Turn a spray head's lines through 60 degrees, toward +x, from colour block to valve body. The axes cross 62 mm above the block and 50 mm behind the body.

Both faces have ports on radius 34.5 every 20 degrees (320 holds 5.1 mm earth rods), on radius 46 at 45, 165, 225 and 285, and on 22.5 every 60 but 0. Bores are 3 to 5.5 mm. Paint enters at the block's centre and leaves on radius 22.5 at 0, wasting 1 cc a colour change at most.

An 80 kV socket, 16 mm across, enters 82 mm at radius 47, 110 degrees; its 8 mm lead leaves at radius 59.8, 132.4 degrees.

An M140 x 2 nut holds the block, ten M6 screws on radius 59.8, from 150.4, the body. Both have 6 mm pins on radius 46 at 60 and 300. 10 bar, sealed by 6.07 x 1.78 O-rings in block and body; keep it light; 100 yearly.

Twenty-odd lines and a live lead share this bend, so I make it solid, in acetal, which insulates and is light. At 100 a year it is milled from stock, with its foot turned and threaded M140 x 2.

It is 146 mm across, bent on a radius of 84. Every passage is two straight drillings, one from each face, that meet in the bend. The one from the foot is at least 0.5 mm larger, so a small miss doesn't narrow the way. Deep passages get larger drills, to stay within 14 diameters.

The paint way is the exception: 3.2 mm for 36 mm, then 3.2 and 3 mm for 63 mm, which holds about 0.76 cc.

The socket's bore is 16.3 mm. Beyond it the way is 12.5 and then 10.5 mm, so that the 8 mm lead can round the corner. Nine kidney pockets, 12.5 mm wide and 20 to 48 deep, take out weight between the passages and the outside.

The model, in CadQuery:

```python
"""Elbow. Its origin is the middle of its foot, on the block.

KNEE_Z, PLATE_Z, BLOCK_Z and FOOT_Z are heights in the whole spray head, where a plate with the hoses lies under the block.
"""

import math
import cadquery as cq

UP, DOWN = (0, 0, 1), (0, 0, -1)
POINT = math.tan(math.radians(31))  # height of a 118 degree drill point, per mm of radius
DEEPEST = 14  # a jig drill goes this many diameters deep


class Drilled:
    """A hole. It ends in the drill's "point", or is "flat"; tap is (diameter, pitch, depth)."""

    def __init__(self, at, along, d, depth, end="point", tap=(), sink=0):
        self.at, self.along = at, along
        self.d, self.depth = d, depth
        self.end, self.tap, self.sink = end, tap, sink


def polar(r, angle, z=0.0):
    return (r * math.cos(math.radians(angle)), r * math.sin(math.radians(angle)), z)


def spaced(count, first=0):
    return [first + 360 * k / count for k in range(count)]


def tapped(at, along, thread, depth, spare=3):
    """A tapped hole, drilled `spare` pitches deeper than its thread."""
    d, pitch = thread
    return Drilled(at, along, round(d - pitch, 2), depth + spare * pitch, tap=(d, pitch, depth))


def reamed(at, along, d, depth):
    """A dowel's hole; the reamer stops 0.5 short of the drill's cone, and the dowel stops there too."""
    return Drilled(at, along, d, depth + 0.5)


def cutter(hole):
    """The room that a hole takes."""
    r = hole.d / 2
    mouth = hole.tap[0] / 2 if hole.tap else r
    points = [(0, 0), (hole.sink / 2, 0), (mouth, hole.sink / 2 - mouth)] if hole.sink else [(0, 0), (mouth, 0)]
    if hole.tap:
        points += [(mouth, hole.tap[2]), (r, hole.tap[2])]
    points += [(r, hole.depth), (0, hole.depth + r * POINT * (hole.end == "point"))]
    room = (
        cq.Workplane("XZ")
        .polyline(points)
        .close()
        .revolve(360, (0, 0), (0, 1))
        .rotate((0, 0, 0), (0, 0, 1), 50)
    )
    return room.val().moved(cq.Location(cq.Plane(hole.at, normal=hole.along)))


def cutters(holes):
    return [cutter(hole) for hole in holes]


BEND = 60  # spindle against the mounting axis
KNEE_Z = 303  # the two axes cross here; heights named _S run along the spindle from there
SPINDLE = (math.sin(math.radians(BEND)), 0, math.cos(math.radians(BEND)))
M6 = (6, 1)


class Line:
    """A hose and the drilled passage that continues it, at radius r and an angle about the axis."""

    def __init__(self, name, r, angle, tube):
        self.name, self.r, self.angle, self.tube = name, r, angle, tube

    @property
    def bore(self):
        return {8: 5.5, 6: 4, 4: 3}[self.tube]

    def at(self, z):
        return polar(self.r, self.angle, z)


FLUID_R = 22.5
AIR_R = 34.5
SHAPING_R = 46
OUTER_R = 47
DRIVES = [Line("drive", AIR_R, angle, 8) for angle in spaced(2, 80)]
BRAKE, BEARING_AIR, CUP_TAP = Line("brake", AIR_R, 140, 6), Line("bearing", AIR_R, 200, 6), Line("cup tap", AIR_R, 220, 4)
MICROPHONE = [Line("microphone in", AIR_R, 340, 6), Line("microphone out", AIR_R, 20, 6)]
TURBINE_LINES = [*DRIVES, BRAKE, BEARING_AIR, CUP_TAP, *MICROPHONE]
SHAPING = [*(Line("shaping", SHAPING_R, angle, 8) for angle in spaced(3, 45)), Line("shaping tap", SHAPING_R, 225, 4)]
EXHAUSTS = [Line("exhaust", AIR_R, angle, 8) for angle in spaced(3, 40)]
VENT = Line("vent", AIR_R, 100, 8)  # lets bearing air out of the hollow shaft, so that less of it blows through the cup
OUTLETS = [*EXHAUSTS, VENT]  # open into the arm, without hoses
EARTH, HIGH_VOLTAGE = Line("earth", AIR_R, 320, 4), Line("high voltage", OUTER_R, 110, 9)
PAINT_1, PAINT_2 = Line("paint 1", FLUID_R, 0, 6), Line("paint 2", FLUID_R, 120, 6)
DUMP_1, DUMP_2 = Line("dump 1", FLUID_R, PAINT_1.angle + 180, 8), Line("dump 2", FLUID_R, PAINT_2.angle + 180, 8)
INJECTOR_RINSE, CUP_RINSE = Line("injector rinse", FLUID_R, 240, 6), Line("cup rinse", FLUID_R, 60, 6)
FLUIDS = [PAINT_1, PAINT_2, DUMP_1, DUMP_2, INJECTOR_RINSE, CUP_RINSE]
PILOTS = [Line(f"{line.name} pilot", AIR_R, line.angle, 4) for line in FLUIDS]
GALLERY = Line("gallery", 0, 0, 6)  # up the middle of the colour block; it feeds paint 1
SHARED_FOOT_D = 3.2
SHARED_HEAD_D = 3
SHARED_HEAD_LEAD = (3.2, 22)
PASSING = [*TURBINE_LINES, *SHAPING, *FLUIDS[1:], *PILOTS]  # straight through plate and block
DOWEL_D, DOWEL_L, DOWELS = 6, 16, [(46, 60), (46, 300)]  # at both ends of the elbow
SPRING_L = 8
SPRING_WAY = 4.3
ROD_D, ROD_SEAT_D, ROD_SEAT, ROD_WAY = 5.1, 5, 6, 5.5  # the earth rods, whose knurled ends are pressed into the elbow
LEAD_D = 8
SOCKET_WAY = 16.3
SOCKET_REACH = 82


def dowel_holes(z, along, tight):
    d, depth = (DOWEL_D, DOWEL_L / 2) if tight else (DOWEL_D + 0.1, DOWEL_L / 2 + 0.5)
    return [reamed(polar(r, angle, z), along, d, depth) for r, angle in DOWELS]


PLATE_Z = 168
PLATE_H = 12
BLOCK_Z = PLATE_Z + PLATE_H
BLOCK_H = 61
FOOT_Z = BLOCK_Z + BLOCK_H
ELBOW_R, BEND_R, FOOT_H, BODY_S = 73, 84, 18.5, 50
BEND_TANGENT = BEND_R * math.tan(math.radians(BEND / 2))
BEND_START = KNEE_Z - FOOT_Z - BEND_TANGENT
ELBOW_FACE = cq.Plane(
    origin=(BODY_S * SPINDLE[0], 0, KNEE_Z - FOOT_Z + BODY_S * SPINDLE[2]),
    xDir=(SPINDLE[2], 0, -SPINDLE[0]),
    normal=SPINDLE,
)
THREAD_R, THREAD_PITCH = 70, 2  # the foot's thread, with a relief of two pitches at its shoulder
THREAD_LEAD = 0.7 * THREAD_PITCH
THREAD_END = FOOT_H - 2 * THREAD_PITCH
RELIEF_R = THREAD_R - 0.75 * THREAD_PITCH
ELBOW_FOOT = [
    (0, 0),
    (THREAD_R - THREAD_LEAD, 0),
    (THREAD_R, THREAD_LEAD),
    (THREAD_R, THREAD_END),
    (RELIEF_R, THREAD_END),
    (RELIEF_R, FOOT_H),
    (0, FOOT_H),
]
BODY_SCREW_R, BODY_SCREWS = 59.8, 10
RING_FEED = Line("ring feed", BODY_SCREW_R, 180 - math.degrees(math.asin(HIGH_VOLTAGE.at(0)[1] / BODY_SCREW_R)), LEAD_D)
BODY_SCREW_ANGLES = spaced(BODY_SCREWS, RING_FEED.angle + 180 / BODY_SCREWS)


def mitre(foot, head):
    """Where a passage from the elbow's foot meets one from its face: its height above the foot, its depth below the face."""
    x, across = foot.at(0)[0], head.at(0)[0]
    s = (x - across * SPINDLE[2]) / SPINDLE[0]
    return KNEE_Z - FOOT_Z - across * SPINDLE[0] + s * SPINDLE[2], BODY_S - s


def on_face(hole):
    """A hole given on the elbow's face, in the elbow's own coordinates."""
    at = ELBOW_FACE.toWorldCoords(hole.at).toTuple()
    along = (ELBOW_FACE.zDir * -1).toTuple()
    return Drilled(at, along, hole.d, hole.depth, hole.end, hole.tap, hole.sink)


def passage(foot, head, least):
    """Two drillings that meet in the bend. Deep ones take a larger drill"""
    rise, depth = mitre(foot, head)
    head_d = max(min(least, 5.5), math.ceil(2 * depth / DEEPEST) / 2)
    foot_d = max(head_d + 0.5, math.ceil(2 * rise / DEEPEST) / 2)
    return [Drilled(foot.at(0), UP, foot_d, rise), on_face(Drilled(head.at(0), DOWN, head_d, depth))]


POCKET_R, POCKET_W = 58, 12.5  # kidney pockets that lighten the elbow: first angle, last angle, depth
FOOT_POCKETS = [(-68, 2, 20), (20, 56, 20), (74, 92, 46), (128, 192, 48), (210, 274, 48)]
FACE_POCKETS = [(angle + 12, angle + 24, 34) for angle in BODY_SCREW_ANGLES[:4]]
FEED_RISE, FEED_DEPTH = mitre(HIGH_VOLTAGE, RING_FEED)
SHARED_RISE, SHARED_DEPTH = mitre(GALLERY, PAINT_1)
EARTH_RISE, EARTH_DEPTH = mitre(EARTH, EARTH)
ROD_POINT_L, ROD_TIP = ROD_D / 2 / SPINDLE[2] * SPINDLE[0], 0.3  # a 60 degree point, whose lower flank lies level over the foot rod's spring
ROD_OVERRUN = ROD_D / 2 / SPINDLE[0]
FOOT_ROD_TOP = EARTH_RISE - ROD_OVERRUN * SPINDLE[2] - SPRING_L


def lead_way(line, inward, along, d, depth):
    """A wide drilling, set toward the inside of the bend, so that the lead rounds the mitre on three diameters."""
    x, y, z = line.at(0)
    return Drilled((x + inward, y, z), along, d, depth)


def kidney(plane, first, last):
    """The outline of a kidney pocket, with round ends."""
    inner, outer = POCKET_R - POCKET_W / 2, POCKET_R + POCKET_W / 2
    middle = (first + last) / 2
    tip_r = math.hypot(POCKET_R, POCKET_W / 2)
    tip = math.degrees(math.atan2(POCKET_W / 2, POCKET_R))
    return (
        cq.Workplane(plane)
        .moveTo(*polar(outer, first)[:2])
        .threePointArc(polar(outer, middle), polar(outer, last))
        .threePointArc(polar(tip_r, last + tip), polar(inner, last))
        .threePointArc(polar(inner, middle), polar(inner, first))
        .threePointArc(polar(tip_r, first - tip), polar(outer, first))
        .close()
    )


ELBOW_HOLES = [
    *(hole for line in [*PASSING, *OUTLETS] for hole in passage(line, line, line.bore)),
    Drilled(GALLERY.at(0), UP, SHARED_FOOT_D, SHARED_RISE),
    on_face(Drilled(PAINT_1.at(0), DOWN, *SHARED_HEAD_LEAD)),
    on_face(Drilled(PAINT_1.at(-SHARED_HEAD_LEAD[1]), DOWN, SHARED_HEAD_D, SHARED_DEPTH - SHARED_HEAD_LEAD[1])),
    Drilled(EARTH.at(0), UP, ROD_WAY, FOOT_ROD_TOP - ROD_SEAT),
    Drilled(EARTH.at(0), UP, ROD_SEAT_D, FOOT_ROD_TOP, "flat"),
    Drilled(EARTH.at(0), UP, SPRING_WAY, EARTH_RISE),
    on_face(Drilled(EARTH.at(0), DOWN, ROD_WAY, EARTH_DEPTH + ROD_OVERRUN - ROD_POINT_L - ROD_SEAT - 2)),
    on_face(Drilled(EARTH.at(0), DOWN, ROD_SEAT_D, EARTH_DEPTH + ROD_OVERRUN - ROD_TIP * ROD_POINT_L / (ROD_D / 2) - (ROD_SEAT_D / 2 - ROD_TIP) * POINT)),
    Drilled(HIGH_VOLTAGE.at(0), UP, SOCKET_WAY, SOCKET_REACH + 0.5, "flat", sink=SOCKET_WAY + 1.5),
    lead_way(HIGH_VOLTAGE, 1.8, UP, 12.5, FEED_RISE - 2),
    on_face(lead_way(RING_FEED, 1, DOWN, 10.5, FEED_DEPTH)),
    *dowel_holes(0, UP, tight=False),
    *map(on_face, dowel_holes(0, DOWN, tight=True)),
    *(on_face(tapped(polar(BODY_SCREW_R, angle), DOWN, M6, 20)) for angle in BODY_SCREW_ANGLES),
]

elbow = (
    cq.Workplane("XY", origin=(0, 0, BEND_START))
    .circle(ELBOW_R)
    .revolve(BEND, (BEND_R, 0), (BEND_R, 1))
    .union(cq.Workplane(ELBOW_FACE).circle(ELBOW_R).extrude(BEND_TANGENT - BODY_S))
    .cut(cq.Workplane("XY").circle(2 * ELBOW_R).extrude(FOOT_H))
    .union(cq.Workplane("XZ").polyline(ELBOW_FOOT).close().revolve(360, (0, 0), (0, 1)))
)
for plane, pockets, way in ((cq.Plane.XY(), FOOT_POCKETS, 1), (ELBOW_FACE, FACE_POCKETS, -1)):
    for first, last, depth in pockets:
        elbow = elbow.cut(kidney(plane, first, last).extrude(way * depth))
elbow = elbow.cut(cq.Workplane("XY").newObject(cutters(ELBOW_HOLES)))

result = elbow
```
